Each pipette has a 3.5 x 1.5 O-ring that seals a 3.5 mm polished rod, sliding 56 mm through it. We need a ring to hold that O-ring flat, one above it and one below: 6,000 a year.

The bore around them is 6.0 mm at the O-ring and tapers 0.5° a side, narrowing downward to 5.95 at the shoulder that carries the lower ring. The opening in that shoulder is 5.0 mm across. A coil spring, 5.7 outside and 4.5 inside, presses on the upper ring with 8.5 N. Both rings together may take up to 5 mm of height.

The rod must not be scratched, and it is centred elsewhere. Water and ethanol vapour reach the rings, and the O-ring is greased.

The ring must back the O-ring without touching the rod hard, so it is acetal, turned and parted off from rod in one chucking.

Outside it is 5.8 mm, which drops into the bore's narrowest place with 0.15 mm to spare and still bears 0.4 mm wide on the shoulder. The 3.6 mm bore leaves 0.05 mm a side round the rod. That is too narrow for the O-ring's cord to squeeze into, yet it leaves the centring to the other part.

At 2 mm long the ring cannot tip far in its bore, and the pair takes 4 of the 5 mm. Both faces are flat and alike, so one part serves above and below and cannot be fitted upside down.

The part in OpenSCAD (millimetres):

```openscad
// Seal retainer.

$fn = 96;

retainer_d = 5.8;
retainer_bore = 3.6;
retainer_l = 2;
eps = 0.01;

difference() {
    cylinder(d = retainer_d, h = retainer_l);
    translate([0, 0, -eps])
        cylinder(d = retainer_bore, h = retainer_l + 2 * eps);
}
```
